The folding handle of our trolley needs a latch that ties it to the frame's top bar. The top bar is a coated 16 mm round, straight for 162 mm; take its centre as datum. On the handle, an 8 mm steel bar runs parallel to it, 15.7 behind and 3 below, between two side tubes whose inner faces are 200 apart. The latch turns on that bar.

When the user tips the trolley back, the two bars are pulled apart with up to 245 N, and the latch has to hold that. It must close with a push, stay shut by itself, and open by hand with no more than 40 N. Swung open, it must let go of the top bar completely. The load stands in front, so stay within 20 mm ahead of the top bar's centre. Wet, gritty use; 100,000 a year, and no loose springs please.

With no separate spring allowed, the latch must be its own. I mould it in acetal, which is springy and slides well on steel.

A hood of 8.1 inner radius and 3.5 wall hooks over the top bar for 126 mm. The pull runs through it: 245 N at 9.9 mm from the crown gives about 10 MPa. Its front edge passes the line from the latch bar through the top bar's centre by 28 degrees. Swinging round the latch bar, that edge has to ride over about 0.55 mm of bare tube, or 0.7 once the tubes are coated, and this catch keeps it shut. A lip 104 wide hangs almost straight down for the fingers, its tip 11 ahead of the top bar's centre and 12.5 below. I expect about 35 N to open it, to be measured on samples.

The barrel is 198 long, which centres the latch between the side tubes, with an 8.2 bore. A core that long would be slender, so nine windows open it from above and below in turn. The two mould halves then form the bore without a side core.

The model, in CadQuery:

```python
"""Latch. A hood that snaps over the top bar, about the barrel that turns on the latch bar.

The origin is on the latch bar's axis, at mid-length; x runs along the bar, y to the rear and z up.
The latch is drawn with its front turned up 9.2 degrees (LATCH_TILT) from its closed position.
"""

from math import atan2, cos, degrees, radians, sin, tan
import cadquery as cq

TUBE = 16
TOP_Z = 517
PIVOT_Z = 450
CRANK_Y = 17.2
CRANK_Z = 36
HANDLE_TILT = 3
LATCH_DROP = 3  # top bar to latch bar
LATCH_Z = TOP_Z - PIVOT_Z - LATCH_DROP
LATCH_UP = (LATCH_Z - CRANK_Z) / cos(radians(HANDLE_TILT))  # along the handle's tilted side tubes, from their bend to the latch bar
LATCH_Y = CRANK_Y - LATCH_UP * sin(radians(HANDLE_TILT))
LATCH_SEAT, LATCH_WALL, HOOD_L = TUBE / 2 + 0.1, 3.5, 126
LATCH_WRAP, LIP_WRAP = 20, 8  # degrees that the hood reaches past dead centre, and the lip beyond it: a catch of 0.55, or 0.7 on the coated tubes
LATCH_TILT = LATCH_WRAP - degrees(atan2(LATCH_DROP, LATCH_Y))
LIP_L, LIP_OUT, LIP_DOWN, LIP_WALL = 104, 11, 12.5, 2.2  # its tip, from the top bar's centre
BARREL_R, BARREL_BORE, BARREL_L, KNUCKLES = 6.7, 8.2, 198, 9


def turned(x, y, angle):
    """The point (x, y), turned about the origin by an angle in degrees."""
    a = radians(angle)
    return cq.Vector(x * cos(a) - y * sin(a), x * sin(a) + y * cos(a))


HOOD = turned(-LATCH_Y, LATCH_DROP, -LATCH_TILT)  # the top bar's centre, seen from the barrel
LIP_TIP = HOOD + turned(-LIP_OUT, -LIP_DOWN, -LATCH_TILT)


def knuckle_windows():
    """Windows from above and below in turn, which together open the barrel's bore."""
    pitch = BARREL_L / KNUCKLES
    flare = 2 * (2 * BARREL_R) * tan(radians(1))  # 1 degree of draft on each side
    windows = cq.Workplane()
    for k in range(KNUCKLES):
        x, side = (k + 0.5) * pitch - BARREL_L / 2, (-1) ** k
        window = (
            cq.Workplane(cq.Plane((x, 0, 0), (1, 0, 0), (0, 0, side)))
            .rect(pitch + 0.4, BARREL_BORE)
            .workplane(offset=2 * BARREL_R)
            .rect(pitch + 0.4 + flare, BARREL_BORE + flare)
            .loft()
        )
        blunt = (  # blunts the knuckle's tips
            cq.Workplane()
            .box(pitch + 0.8, 2 * BARREL_R, BARREL_R)
            .translate((x, max(side, 0) * BARREL_R, side * BARREL_R))
        )
        windows = windows.union(window).union(blunt)
    return windows


seat, outside = LATCH_SEAT, LATCH_SEAT + LATCH_WALL
catch = HOOD + turned(-seat, 0, LIP_WRAP)

hood = (
    cq.Workplane("YZ")
    .center(HOOD.x, HOOD.y)
    .moveTo(-outside, 0)
    .threePointArc((0, outside), (outside, 0))
    .lineTo(outside + 0.15, -HOOD.y)
    .lineTo(seat + 0.15, -HOOD.y)
    .lineTo(seat, 0)
    .threePointArc((0, seat), (-seat, 0))
    .close()
    .extrude(HOOD_L / 2, both=True)
)
lip = (
    cq.Workplane("YZ")
    .polyline([
        (catch.x, catch.y),
        (HOOD.x - seat, HOOD.y),
        (HOOD.x - outside, HOOD.y),
        (LIP_TIP.x, LIP_TIP.y),
        (LIP_TIP.x + LIP_WALL, LIP_TIP.y - 0.3),
    ])
    .close()
    .extrude(LIP_L / 2, both=True)
)
barrel = cq.Workplane("YZ").circle(BARREL_R).extrude(BARREL_L / 2, both=True)
bore = cq.Workplane("YZ").circle(BARREL_BORE / 2).extrude(BARREL_L / 2, both=True)

result = hood.union(lip).union(barrel).cut(bore).cut(knuckle_windows())
```
